Behind this window sits the camera of an indoor toy drone. It should look like one large dark lens from outside, keep dust and fingers off the real one, and leave the picture sharp. The seat is a flat-bottomed round recess, 11.9 mm across and 0.8 mm deep, in the front of a red plastic housing; in its middle is a 6.1 mm hole, and the camera's 6 mm barrel ends 0.3 mm behind the seat. The window goes in from the front. The toy lands on its nose now and then, so the clear area shouldn't be the first thing to touch the floor. Quantity: 100,000 a year.

A tinted window that a camera looks through has to be clear and polished, so I choose smoked acrylic, injection moulded between polished faces.

A flat pane wouldn't look like a lens, so it is crowned by 0.3 mm. Crowning only the front would make it a real lens and shift the focus. Both faces therefore have the same crown, about 41 mm in radius, and the pane stays 1 mm thick. What is left is a focal length of about 10 m, which a toy camera won't notice.

It is 11.6 mm across, with 0.15 mm of play all round. A flat ring, 0.85 mm wide, lies on the seat for the glue.

A bezel 0.7 mm wide surrounds the clear area and stands 0.7 mm out of the recess. The crown's middle stands 0.5 mm out, so on a flat floor the bezel touches first and keeps the clear area 0.2 mm off it. A bezel only 0.45 mm out of the recess would spare most of the pane but not its very centre, which would stand 0.05 mm above it and touch first.

The gate is on a flat cut 0.4 mm into the edge, where its stub can't foul the recess.

The model, in build123d:

```python
"""Lens window. Smoked window with a raised bezel, drawn along z. Both faces have the same crown, so that it leaves the focus alone."""

from build123d import *

WINDOW_D = 11.6
WINDOW_T = 1.0
WINDOW_CROWN = 0.3
BEZEL_W = 0.7
GATE_FLAT = 0.4  # at the bottom of the window's edge, where it keeps the gate's vestige off the seat

r = WINDOW_D / 2
clear, rim = r - BEZEL_W - 0.15, WINDOW_T + WINDOW_CROWN + 0.2  # the bezel stands above the crown, to touch a flat floor first
with BuildPart() as part:
    with BuildSketch(Plane.XZ) as profile:
        with BuildLine():
            Polyline((clear, 0), (r, 0), (r, rim), (r - BEZEL_W, rim), (clear, WINDOW_T))
            for z in (0, WINDOW_T):
                TangentArc((0, z + WINDOW_CROWN), (clear, z), tangent=(1, 0))
            Line((0, WINDOW_CROWN), (0, WINDOW_T + WINDOW_CROWN))
        make_face()
        fillet(profile.vertices().sort_by_distance((r, rim))[0], 0.3)
    revolve(axis=Axis.Z)
    split(bisect_by=Plane.XZ.offset(r - GATE_FLAT), keep=Keep.BOTTOM)

result = part.part
```
